Exhaust leaves our vacuum pump through the top of its oil box, and the customer pushes a hose of 15 mm bore over this part to lead it away. Oil that creeps out at the hose's end should not run down the pump.

It screws into a vertical G3/4 hole (26.44 mm, pitch 1.814), threaded 17 mm deep in an aluminium pad about 42 × 44 mm. From the pad's face, a recess 33 mm wide and 1.5 mm deep holds an O-ring of 28 × 2 mm, to be pressed level with the face.

The flow reaches 20.5 m³/h of air with oil mist when the pump starts on a full vessel. Pressure inside can reach 0.5 bar gauge, and the box runs at about 65 °C. The customer may add a hose clamp. There is free space above. Plan for 3,000 pieces a year.

A hose of 15 mm bore has to slip on and then grip. The spigot's tip is 13.6 mm across, and its body widens from 14.8 to 15.6 mm over 29 mm, which is also the mould's draft. At 0.05 MPa the gas pushes the hose off with only about 9 N.

Round the spigot stands a cup, 41 mm wide and 15 mm high, that catches oil from the hose's end. It leaves 9 mm for the hose's wall. Above the cup, 17 mm of spigot remain for a clamp.

The bore narrows to 10.4 mm, or 85 mm². At 0.0057 m³/s the air moves at 67 m/s there, a dynamic pressure of 1.2 × 67² / 2 = 2,700 Pa. That is 0.03 bar, little beside the 0.5 allowed.

The cup's flat underside covers the recess and squeezes the O-ring by 0.5 mm. The thread is 10 mm long and hollow.

Injection moulded PA6-GF30 suits the warm oil and gives thread, spigot and cup in one shot. Walls stay between about 2.2 and 3.4 mm, so that they cool evenly.

The model, in CadQuery:

```python
"""Outlet nozzle. A nozzle of 15 standing in a cup that catches oil from the hose."""

import cadquery as cq

G34 = (26.44, 1.814)
NOZZLE_CUP = 41
NOZZLE_H = 33


def turned(profile):
    """A profile of (radius, height) revolved about the Z axis."""
    return cq.Workplane("XZ").polyline(profile).close().revolve(360, (0, 0, 0), (0, 1, 0))


r, cup = G34[0] / 2, NOZZLE_CUP / 2

result = turned([(10.5, -10), (r - 0.8, -10), (r, -9.2), (r, 0), (cup, 0), (cup - 0.3, 13), (cup - 1.5, 15), (cup - 3.1, 15), (cup - 3.4, 3), (7.8, 3),
               (7.4, NOZZLE_H - 1), (6.8, NOZZLE_H), (5.2, NOZZLE_H), (5.6, 0), (10.2, 0)])
```
